The control boxes of an outdoor glass lifter have a flat sheet door in front. Inside each box, just behind the door, a frame must carry the gasket and take the door's screws.

- Box inside: 268.2 mm wide, 274.2 mm high, in 1.9 mm sheet. The frame closes against it all round.
- An equipment panel of 226 x 250 mm must pass through the opening.
- The gasket is closed-cell foam, 5 mm thick, squeezed to 3.5 mm.
- The door is held by M5 screws; door and gasket are drilled to the frame's pattern.
- Technicians open the door often, so the threads must last.
- Rain and dust; 400 a year.

The opening is 228 x 252 mm, which gives the equipment panel 1 mm on each side. What remains of the box's width is a strip 20.1 mm wide at each side, but only 11.1 mm above and below.

All six screws therefore sit in the middle of the side strips, 124 mm from the centreline, at mid-height and 126 mm above and below it. The foam keeps sealing width on both sides of each screw.

The frame is 6.35 mm thick, which gives an M5 screw nearly eight turns of thread; the box's own 1.9 mm sheet would give only two. It is also stiff enough to press the foam between screws. Mild steel S235 is cut by laser in one piece, so no corner joint can leak. The threads are tapped after welding, clear of heat and spatter.

The model, in build123d:

```python
"""Door frame. Stands back from the box's rim by the squeezed gasket."""

import math
from build123d import *

T2 = 1.9
T6 = 6.35
BOX = (272, 278, 145)
BOX_MOUTH = (228, 252)
DOOR_SCREWS = [(x, y) for x in (-124, 124) for y in (-126, 0, 126)]
MOUTH_CORNER = 4
CUT = Mode.SUBTRACT


def outline(*corners, bevel=False):
    """A face through corners (x, y), or (x, y, radius) where they are rounded or bevelled."""
    points, ends = [Vector(*c[:2]) for c in corners], []
    for k, corner in enumerate(corners):
        here, size = points[k], corner[2] if len(corner) > 2 else 0
        back, on = (points[k - 1] - here).normalized(), (points[(k + 1) % len(points)] - here).normalized()
        half = math.radians(back.get_angle(on) / 2)
        leg = size if bevel else size / math.tan(half)
        middle = here + (back + on).normalized() * (size / math.sin(half) - size) if size and not bevel else None
        ends.append((here + back * leg, middle, here + on * leg))
    edges = []
    for (a, middle, b), (after, _, _) in zip(ends, ends[1:] + ends[:1]):
        if (a - b).length > 1e-6:
            edges.append(Edge.make_three_point_arc(a, middle, b) if middle else Edge.make_line(a, b))
        if (b - after).length > 1e-6:
            edges.append(Edge.make_line(b, after))
    face = Face(Wire(edges))
    return face if face.normal_at().Z > 0 else -face


def oblong(x0, x1, y0, y1, radius=0):
    return outline((x0, y0, radius), (x1, y0, radius), (x1, y1, radius), (x0, y1, radius))


def centred(width, height, radius=0, at=(0, 0)):
    return oblong(at[0] - width / 2, at[0] + width / 2, at[1] - height / 2, at[1] + height / 2, radius)


def disc(diameter, at=(0, 0)):
    return Face(Wire.make_circle(diameter / 2, Plane(origin=at)))


def flat(shapes, *holes, windows=()):
    """The sketch of a plate: its shapes, less holes (diameter, places) and windows."""
    with BuildSketch() as sketch:
        add(shapes)
        for diameter, places in holes:
            add([disc(diameter, at) for at in places], mode=CUT)
        for window in windows:
            add(window, mode=CUT)
    return sketch.sketch


BOX_INSIDE = (BOX[0] - 2 * T2, BOX[1] - 2 * T2)

with BuildPart() as part:
    extrude(flat(centred(*BOX_INSIDE), (5, DOOR_SCREWS), windows=[centred(*BOX_MOUTH, MOUTH_CORNER)]), T6)

result = part.part
```
